Two bristle tufts sweep dirt from the edge of a room toward a robot's suction mouth, and this piece carries them on a vertical drive shaft. The shaft ends in a shoulder 14.8 mm above the floor, from which a 5.6 mm square points down for 6 mm and tapers to 5.47 mm, with a hole for a 2.6 mm screw whose head is 4.9 mm across and 2.2 mm high. The shaft is moulded, and its gate leaves a mark in one corner of the square's end. The robot's underside is 9 mm above the floor, and the shaft comes through a 13 mm hole in it. The tufts are nylon, 2.4 mm square at the root, are welded into this piece and reach a radius of 76 mm. The drive turns at 150 rpm and gives 23 mN m, or 115 mN m when the brush jams on a cable. Dust, hair and damp floors are normal; 300,000 a year.

A jam loads the tips with 0.115 / 0.076 = 1.5 N and a floor robot hits things daily, so the hub is moulded in tough PA6.

A boss 10.8 mm across passes the 13 mm hole with 1.1 mm to spare all round. Its 5.7 mm socket takes the full 6 mm of the square, and a chamfered mouth helps to find it. Below the socket, 2 mm of material takes the screw's clamping, or 1.4 mm under the four dimples that clear the gate mark on the square. The head disappears in a recess, so hair has less to catch on.

Under the robot, the hub spreads into a disc 22 mm across and two opposite arms that reach a radius of 24 mm. The arms lie between 4 and 7.6 mm above the floor, 1.4 mm clear of the underside. Each arm has a channel 2.4 mm wide and deep and 10 mm long for its tuft. The channels open downward, so the mould forms them without slides.

CAD program (build123d, mm):

```python
"""Side brush hub."""

import math
from build123d import *

DRAFT = 0.6
WALL = 2
CLEAR = 2.9
LEAD_IN = 0.4
SQUARE = 5.6
SQUARE_L = 6
SQUARE_GATE, GATE_DIMPLE = (1.9, 1.9), (1.6, 0.6)  # the drive shaft's gate lies in a corner of its square, over a dimple of the socket
SIDE_Z = 39
SIDE_JOURNAL_END = 24.2


def pairs(places):
    """Each place, followed by its mirror image across x = 0."""
    return [(side * p[0], p[1], *(side * a for a in p[2:])) for p in places for side in (1, -1)]


def disc(d, *places):
    with BuildSketch() as sketch:
        with Locations(*(places or [(0, 0)])):
            Circle(d / 2)
    return sketch.sketch


def poly(*points, r=0):
    with BuildSketch() as sketch:
        with BuildLine():
            Polyline(*points, close=True)
        make_face()
        if r:
            fillet(sketch.vertices(), r)
    return sketch.sketch


def rect(x0, x1, y0, y1, r=0):
    return poly((x0, y0), (x1, y0), (x1, y1), (x0, y1), r=r)


def oblong(w, h, r=0):
    return rect(-w / 2, w / 2, -h / 2, h / 2, r)


def at(x, y, way=0):
    return Location((x, y, 0), (0, 0, way))


def both(shape):
    return [shape, shape.mirror(Plane.YZ)]


def prism(outlines, z0, z1, draft=DRAFT, on=Plane.XY):
    """Outlines extruded from z0 to z1; they narrow toward z1 by the draft."""
    solids, way = [], Vector(0, 0, z1 - z0)
    for outline in outlines if isinstance(outlines, list) else [outlines]:
        for face in outline.faces():
            solid = Solid.extrude(Pos(0, 0, z0) * face, way)
            if draft:
                sides = [f for f in solid.faces() if abs(f.normal_at().Z) < 0.5]
                solid = solid.draft(sides, Plane((0, 0, z0), z_dir=way), draft)
            solids.append(on * solid)
    return solids


def pad(outlines, z0, z1, draft=DRAFT, on=Plane.XY):
    add(prism(outlines, z0, z1, draft, on))


def pocket(outlines, z0, z1, draft=DRAFT, on=Plane.XY):
    add(prism(outlines, z0, z1, draft, on), mode=Mode.SUBTRACT)


def holes(d, places, z0, z1, on=Plane.XY):
    pocket(disc(d, *places), z0, z1, 0, on)


def turned(*profile, centre=(0, 0), arc=360, middle=180, blends=()):
    """A profile of (r, z) revolved about z; blends rounds its corners, as (number of the corner, radius)."""
    section = poly(*profile).face()
    for corner, radius in blends:
        section = section.fillet_2d(radius, [section.vertices().sort_by_distance(profile[corner])[0]])
    return at(*centre, middle - arc / 2) * Solid.revolve(Plane.XZ * section, arc, Axis.Z)


def square_socket(size, z0, z1):
    """Takes a drive square; its mouth is at z0."""
    mouth = size + 2 * LEAD_IN
    pocket(oblong(size, size, 0.5), z0, z1)
    pocket(oblong(mouth, mouth, 0.5 + LEAD_IN), z0, z0 + math.copysign(1.5 * LEAD_IN, z1 - z0), 45)
    holes(GATE_DIMPLE[0], pairs([(SQUARE_GATE[0], s * SQUARE_GATE[1]) for s in SIDES]), z1, z1 + math.copysign(GATE_DIMPLE[1], z1 - z0))


SIDES = (1, -1)
BRUSH_TOP = SIDE_Z - SIDE_JOURNAL_END

seat = BRUSH_TOP - SQUARE_L - WALL
with BuildPart() as hub:
    add(turned((0, seat), (3, seat), (3.1, 4), (11, 4), (10.9, 6), (5.4, 8.5), (5.3, BRUSH_TOP), (0, BRUSH_TOP)))
    pad(both(rect(8, 24, -2.6, 2.6)), 4, 7.6)
    pocket(both(rect(14, 25, -1.2, 1.2)), 4, 6.4, 0)  # channels for the tufts
    square_socket(SQUARE + 0.1, BRUSH_TOP, BRUSH_TOP - SQUARE_L)
    holes(CLEAR, [(0, 0)], seat, BRUSH_TOP)

result = hub.part
```
